A ball screw is clamped in its thrust bearing by a nut from behind. In front, the screw steps from 12 mm down to a 10 mm journal, and this step lies 6 mm ahead of the bearing. The part needed fills that distance and passes the thrust, up to 1,029 N plus the nut's clamping force, to the bearing's inner ring, which is 15 mm outside. It turns with the screw at 3,000 rpm inside a fixed steel ring of 15 mm bore. It lives in grease; 500 a year.

The step on the screw is only 1 mm high, a narrow edge to press on a bearing. A steel ring between the two widens the contact on the bearing's side.

I make it 14 mm outside, which keeps 0.5 mm clear of the fixed ring all round. The bore is 10.1 mm, so it slides onto the journal by hand, and the length is 6 mm. Edges are broken by 0.3 mm. At the screw's step about 23 mm² bears, so peak thrust alone gives 1,029 / 23 = 45 MPa, which free-cutting steel carries easily; aluminium would leave less margin once the clamping force is added. Both faces are turned square, since they align the bearing, and the ring is blackened.

The model, in build123d:

```python
"""Spacer 32."""

from build123d import *

FINE = 1.0  # pitch of the fine threads inside
EDGE = 0.3
CAP_L = 26
PILOT_PLAY = 0.1
SPIGOT_L = 4
GASKET_GAP = 0.8
LAND_W = 1.5
WIPER_L, WIPER_SUNK, WIPER_LAND = 5, 0.5, 2
BUSH_WALL = 1.5
BUFFER_T, BUFFER_RECESS, BUFFER_GIVE = 3, 1, 2
ROD_WALL = 2.5
ROD_SEAT_L = 13
COLLAR_L = 2
NECK_L = 5.5
STUD_RELIEF = 2.5
MAGNET_WALL = 4
RING_L = 8
SPACER_L = 6


class CylinderSize:
    """What follows from a size's table. Stations count from the front cap's mounting face, rod drawn in as delivered."""

    def __init_subclass__(c):
        c.corner_r = (c.width - c.bolts) / 2
        c.length = c.dead_length + c.stroke
        c.barrel_z = CAP_L + GASKET_GAP
        c.land_d = c.bore + 2 * LAND_W
        c.barrel_l = c.length - 2 * c.barrel_z
        c.ring_z = c.length - CAP_L - SPIGOT_L + BUFFER_RECESS
        c.ring_thread = c.bearing_d + 2
        c.ring_pins = c.bearing_d - 5
        c.bearing_z = c.ring_z + RING_L
        c.rear_stop = c.nose_l - c.rod_out  # on the rear buffer the rod's tube ends flush with the nose, still in its wiper
        c.stroke_start = c.rear_stop + c.overtravel
        c.front_stop = c.stroke_start + c.stroke + c.overtravel
        c.nut_z = c.ring_z - BUFFER_T + c.rear_stop - c.nut_l
        c.carrier_z = c.nut_z - c.carrier_l
        c.buffer_z = c.carrier_z - c.front_stop - BUFFER_T
        c.carrier_nose_l = CAP_L + SPIGOT_L - c.buffer_z - BUFFER_T + BUFFER_GIVE
        c.carrier_d = c.bore - 1
        c.magnet_bore = c.carrier_d - 2 * MAGNET_WALL
        c.rod_bore = c.rod_d - 2 * ROD_WALL
        c.rod_l = c.rod_out + c.carrier_z + ROD_SEAT_L
        c.stud_thread = c.rod_bore + FINE
        c.stud_l = STUD_RELIEF + c.stud_thread
        c.rod_tap_l = c.stud_l + 2 * FINE
        c.bush_d = c.rod_d + 2 * BUSH_WALL
        c.bush_z = WIPER_SUNK + WIPER_L + WIPER_LAND - c.nose_l
        c.end_l = COLLAR_L + NECK_L + c.end_thread_l


class Size32(CylinderSize):
    name, width, stroke, dead_length = "32", 46.5, 100, 125
    bolts, pilot_d, end_thread, end_thread_l = 32.5, 30, 10, 22  # ISO 15552
    nose_d, nose_l, rod_d, rod_out, wiper_d = 29.4, 20, 18, 25, 25
    neck_d, neck_af, jam_af, jam_t, jam_back = 12, 10, 17, 6, 5
    bore, screw_d, lead, ball_d, carrier_l = 32, 12, 5, 2, 27
    nut_d, nut_l, nose_thread, nose_pitch, nut_nose_l = 25.5, 28, 20, 1.0, 9
    journal_d, bearing_d, bearing_w, spacer_d, shoulder_d = 10, 26, 12, 14, 22
    stub_d, stub_out, stub_key, rear_pilot_play = 8, 25, 4, PILOT_PLAY
    overtravel = 5  # at each end; from 250 mm/s, 2 ms of delay and braking at 25 m/s2 take 1.75
    void_l, void_w, void_at = 8, 3, (5, 19.5)


def half_section(*corners):
    """Half a section about Z through corners (diameter, z) or (diameter, z, chamfer)."""
    spots = [Vector(corner[0] / 2, corner[1]) for corner in corners]
    points = []
    for i, (corner, spot) in enumerate(zip(corners, spots)):
        neighbours = (spots[i - 1], spots[(i + 1) % len(spots)])
        points += [spot + (n - spot).normalized() * corner[2] for n in neighbours] if len(corner) > 2 else [spot]
    with BuildSketch(Plane.XZ) as section:
        with BuildLine():
            Polyline(*points, close=True)
        make_face()
    return section.sketch


c = Size32
outside = c.spacer_d
bore = c.journal_d + 0.1
length = SPACER_L
z = 0
edge = EDGE

broken = (edge,) if edge else ()
corners = ((bore, z), (outside, z), (outside, z + length), (bore, z + length))
with BuildPart() as piece:
    revolve(half_section(*[corner + broken for corner in corners]), Axis.Z)

result = piece.part
```
